A drone's front canopy covers its flight electronics. Its rear wall ends above a flat deck, and spray must not blow through the gap. Design the seal, 150 a year.

- The gap between deck and wall edge is 4.2 mm. The wall is 2 mm thick.
- Middle line of the wall edge, in mm from the aircraft's centre (x across, nose at −y): (±148.5, −59.5), (±87.5, −64.3), (±69.4, −81.4), then straight across. Its corners are rounded at 10 to 18 mm.
- Beyond x = ±148.5 the wall edge bends about 2 mm toward the nose. The gap ends at x = ±154.5, where the wall drops past the deck's edge at x = ±153.
- The canopy comes off for service and returns to the same place within about 2 mm. The seal stays on the deck.
- Four small screws hold the canopy, so the seal must close with little force.
- Water, detergent and sunlight.

Four small screws and a thin plastic wall can't press a hard seal flat, so this is soft foam: closed-cell EPDM, which hardly takes up water and stands detergent and sunlight. It is 6 mm thick in a 4.2 mm gap, which squeezes it by 30%. That leaves some travel for an uneven wall edge.

The strip is 7 mm wide and centred on the 2 mm wall. This leaves 2.5 mm on each side, so the edge still lands on foam when the canopy goes back 2 mm out of place.

It is cut flat from sheet in one piece that already follows the wall's two steps. A straight strip would have to be bent round those corners by hand, and would buckle or leave a joint there. The flat underside is glued to the deck. The part has no holes, and its ends are cut straight at x = ±156.5.

A strip that stopped at x = ±148.5, where the wall begins to bend, would be 6 mm short at each end: a hole 6 mm wide and 4.2 mm high would stay open to the spray there. So the strip follows the wall to the end of the gap at x = ±154.5, and then runs straight on for 2 mm. Its last 3.5 mm hang over the deck's edge, and the wall that drops past it presses 2 mm into the soft end. An end at x = ±154.5 would only touch that wall, and a slit would open when the canopy goes back a little to one side.

CAD program (FreeCAD, mm):

```python
"""Front gasket, drawn in its place: x and y as in the brief, z from the ground, with the deck's top at 388.5."""

import math
import FreeCAD as App
import Part
from FreeCAD import Vector

X, Z = Vector(1, 0, 0), Vector(0, 0, 1)
SIDES = (1, -1)
ARM_Z = 369
BOX = 35
BOX_TOP = ARM_Z + BOX / 2
RAIL_X = 136
DECK_T = 2
DECK_TOP = BOX_TOP + DECK_T
SKIRT_Z, CANOPY_WALL, CANOPY_DRAFT = 342, 2, 3
CORNER_R = 14
BAY_NOTCH_W = 2 * RAIL_X + BOX + 2
FRONT_PLAN = [(66, -252), (74, -256), (116, -255), (177, -219), (208, -188), (207, -165), (189, -114), (162, -98), (162, -55), (86, -61),
              (68, -78)]
GASKET_W, GASKET_T = 7, 6  # squeezed by 30%
GASKET_OVERRUN = 2  # past each end of the gap, where the wall that drops there presses into it


def tan(degrees):
    return math.tan(math.radians(degrees))


def both_sides(half):
    """A closed outline from its +x half."""
    return [*half, *((-x, y) for x, y in reversed(half))]


def plan_face(plan, z, inset):
    """The canopy's outline at height z, drawn in by the draft and by inset."""
    shift = inset + (z - SKIRT_Z) * tan(CANOPY_DRAFT)
    corners = [Vector(x, y, z) for x, y in both_sides(plan)]
    arcs = []
    for i, corner in enumerate(corners):
        before = (corner - corners[i - 1]).normalize()
        after = (corners[(i + 1) % len(corners)] - corner).normalize()
        half_turn = before.getAngle(after) / 2
        run = CORNER_R * math.tan(half_turn)
        depth = CORNER_R * (1 / math.cos(half_turn) - 1)
        # the outline runs anticlockwise, so its inside is on the left
        start = corner - before * run + Z.cross(before) * shift
        middle = corner + (after - before).normalize() * depth + Z.cross((before + after).normalize()) * shift
        end = corner + after * run + Z.cross(after) * shift
        arcs.append((start, middle, end))
    edges = []
    for i, (start, middle, end) in enumerate(arcs):
        edges.append(Part.LineSegment(arcs[i - 1][2], start).toShape())
        edges.append(Part.Arc(start, middle, end).toShape())
    return Part.Face(Part.Wire(edges))


plan = FRONT_PLAN

middle = CANOPY_WALL / 2
edges = [plan_face(plan, DECK_TOP, middle + s * GASKET_W / 2) for s in SIDES]
length, width = 36, BAY_NOTCH_W
notch = Part.makeBox(width, length, 2 * DECK_TOP, Vector(-width / 2, -67 - length / 2, 0))
strip = edges[1].extrude(Z * GASKET_T).cut(edges[0].extrude(Z * GASKET_T)).common(notch)
ends = [f for f in strip.Faces if abs(abs(f.CenterOfMass.x) - width / 2) < 0.01]
overruns = [end.extrude(X * math.copysign(GASKET_OVERRUN, end.CenterOfMass.x)) for end in ends]

result = strip.fuse(overruns).removeSplitter()
Part.show(result)
```
